This frame stiffens a drone's pod under the wing and stops the gas tank from sliding aft.

Coordinates are x from the centre plane and z from the ground. Outside, the pod has corners at (±101, 237), (±139, 167), (±135, 91) and (±58, 30), with a 1.2 mm wall to bond to. The wing closes the pod from z = 212 upward and rests on 3 mm ledges inside the pod's walls, so stay below z = 209. The tank's axis is at z = 132, and its rear end bears on a 10 mm rubber button stuck to the frame's front. Allow 130 N aft there: 4.5 kg at 3 g.

A plywood web, 260 long, 16 deep and 3 thick, will stand edge-on behind the frame at z = 132. It has two tenons of 20 × 3 mm at x = ±110. Cables and hoses must pass above and below the tank's axis. One per aircraft, 30 aircraft a year.

The frame has to be light, flat and easy to bond, so it is laser-cut from 3 mm birch plywood. A ring about 15 mm wide follows the pod's wall with a 0.1 mm bond line. It ends at z = 208, 1 mm below the wing's ledges, and leaves the middle open for cables and hoses.

A cross bar 22 mm high carries the tank's button. Over the 242 mm between the ring's sides, 130 N gives about 7.9 N m. The bar alone, 3 mm thick, would see some 240 MPa and break. With the web bonded behind it, bar and web form a T, and the stress drops to about 30 MPa even with hinged ends.

Two mortises of 20.2 × 3.2 mm place the web while the glue sets. They lie at x = ±110, near the ring, where the bending is low.

The model, in CadQuery:

```python
"""Wing frame. Open under the wing; its cross bar is the tank's rear stop.

Drawn flat: Y is the height z from the ground, and Z runs aft from the front face at 0.
"""

import cadquery as cq

POD = (237, 101, 139, 167, 135, 91, 58, 30, 0)  # top z, top half width, chine half width, chine z, bilge half width, bilge z, belly half width, belly z, roundness (not used here)
SHELL = 1.2
PLY = 3
GLUE = 0.1
BAY_Z = 212
TANK_Z = 132
STOP_BAR = (260, 22)
STOP_TENON = 20
STOP_TENON_X = 110
BOTH = (1, -1)


def pod_corners(row, wall=0):
    """The eight corners (x, z) of a pod section, clockwise from the top right, wall inside it."""
    top, top_half, chine, chine_z, bilge, bilge_z, belly, belly_z = row[:8]
    right = [cq.Vector(top_half, top), cq.Vector(chine, chine_z), cq.Vector(bilge, bilge_z), cq.Vector(belly, belly_z)]
    ring = right + [cq.Vector(-p.x, p.y) for p in right[::-1]]
    inward = [cq.Vector((b - a).y, -(b - a).x).normalized() for a, b in zip(ring, ring[1:] + ring[:1])]
    moved = [p + (inward[k - 1] + inward[k]) * (wall / (1 + inward[k - 1].dot(inward[k]))) for k, p in enumerate(ring)]
    return [(p.x, p.y) for p in moved]


def frame_outline(wall=SHELL + GLUE):
    return pod_corners(POD, wall)[::-1]


stop_bar = cq.Workplane("XY").center(0, TANK_Z - 2).rect(*STOP_BAR).extrude(PLY)
tenon_slots = (
    cq.Workplane("XY")
    .pushPoints([(s * STOP_TENON_X, TANK_Z) for s in BOTH])
    .rect(STOP_TENON + 2 * GLUE, PLY + 2 * GLUE)
    .extrude(PLY)
)
wing_bay = cq.Workplane("XY").center(0, BAY_Z - 4 + 60 / 2).rect(300, 60).extrude(PLY)

frame = (
    cq.Workplane("XY")
    .polyline(frame_outline()).close()
    .polyline(frame_outline(16)).close()
    .extrude(PLY)
    .union(stop_bar)
    .cut(tenon_slots)
    .cut(wing_bay)
)

result = frame
```
